Turning on a hardened 1.98 mm pin, this pinion passes 0.2 N m in a stall from one servo gear to the next. Its lower thrust face is z = 0 and its upper one z = 6.6 mm. The aluminium wheel that drives it has a web from z = 0.2 to 2.0, which can be holed to suit. It drives an aluminium wheel of module 0.4, 35 teeth and profile shift -0.3, which lies 9.0 mm away from z = 2.4 to 6.4. The ratio is 3.5 to 1. Expect grease, frequent reversals and 100,000 pieces a year.

The tooth force is 0.2 / 0.002 = 100 N on ten small teeth, and the bore runs on a hard pin. Both call for a hard surface, so I use case-hardened steel, turned and reamed from bar and hobbed from end to end in one pass.

At the lower end the same teeth are turned down from 5.04 to 4.4 mm over 1.95 mm and chamfered. They press into a hole of the same shape in the web, so the torque passes through teeth and needs no key. The full teeth above form a shoulder on the web. The stub stands 0.15 mm out below it, so that steel takes the thrust and not the wheel.

The length is 6.45 mm, with 0.15 of end play. The bore is reamed to 2.01 mm, because hardening and the press fit close it a little. That leaves 0.6 mm of steel under the tooth roots.

CAD program (CadQuery, mm):

```python
"""Second pinion."""

import math
import cadquery as cq

LEAD_IN = 0.3
PRESSURE_ANGLE = 20
SMALL_SHIFT = 0.3


class Gear:
    def __init__(self, module, teeth, shift, backlash):
        self.module = module
        self.teeth = teeth
        self.shift = shift
        self.backlash = backlash


SECOND_PINION = Gear(0.4, 10, SMALL_SHIFT, 0.025)


def tip_d(gear):
    return gear.module * (gear.teeth + 2 + 2 * gear.shift)


BORE_SINK = 0.2
PINION_BORE = 2.01  # reamed over size, since hardening and the wheel's press fit close it
SECOND_STUB_D, SECOND_STUB_L = 4.4, 1.95  # a pinion's turned-down teeth, pressed into the broached wheel; they stand proud of it as a thrust face
SECOND_PINION_L = 6.45


def polar(r, angle):
    return r * math.cos(angle), r * math.sin(angle)


def flank(gear, radius):
    """Half the angle that an involute tooth covers at that radius."""
    alpha, pitch_r = math.radians(PRESSURE_ANGLE), gear.module * gear.teeth / 2
    thickness = gear.module * (math.pi / 2 + 2 * gear.shift * math.tan(alpha)) - gear.backlash
    beta = math.acos(min(pitch_r * math.cos(alpha) / radius, 1))
    return thickness / (2 * pitch_r) + (math.tan(alpha) - alpha) - (math.tan(beta) - beta)


def teeth(gear, z=0.0, turned_to=None):
    """A spur gear's section, one tooth on +X; turned_to cuts the tips down to that diameter."""
    root, step = tip_d(gear) / 2 - 2.25 * gear.module, 2 * math.pi / gear.teeth
    tip = (turned_to or tip_d(gear)) / 2
    foot = max(gear.module * gear.teeth / 2 * math.cos(math.radians(PRESSURE_ANGLE)), root + 0.25 * gear.module)
    radii = [foot + (tip - foot) * k / 4 for k in range(5)]
    s = cq.Workplane("XY", origin=(0, 0, z)).moveTo(*polar(foot, -flank(gear, foot)))
    for k in range(gear.teeth):
        middle = k * step
        rising, falling = ([polar(r, middle + side * flank(gear, r)) for r in radii] for side in (-1, 1))
        s = (
            s.spline(rising[1:], includeCurrent=True)
            .threePointArc(polar(tip, middle), falling[-1])
            .spline(falling[-2::-1], includeCurrent=True)
            .threePointArc(polar(root, middle + step / 2), polar(foot, middle + step - flank(gear, foot)))
        )
    return s.close()


gear = SECOND_PINION
length = SECOND_PINION_L

lead_in = (
    cq.Workplane("XZ")
    .polyline([
        (0, 0),
        (SECOND_STUB_D / 2 - LEAD_IN, 0),
        (SECOND_STUB_D / 2 - LEAD_IN + SECOND_STUB_L, SECOND_STUB_L),
        (0, SECOND_STUB_L),
    ])
    .close()
    .revolve(360, (0, 0), (0, 1))
)
bore = cq.Workplane("XY").circle(PINION_BORE / 2).extrude(length)

result = (
    teeth(gear, turned_to=SECOND_STUB_D)
    .extrude(SECOND_STUB_L)
    .intersect(lead_in)
    .union(teeth(gear, SECOND_STUB_L).extrude(length - SECOND_STUB_L))
    .cut(bore)
    .faces("<Z or >Z")
    .edges("%CIRCLE")
    .filter(lambda e: abs(2 * e.radius() - PINION_BORE) < 0.05)
    .chamfer(BORE_SINK)
)
```
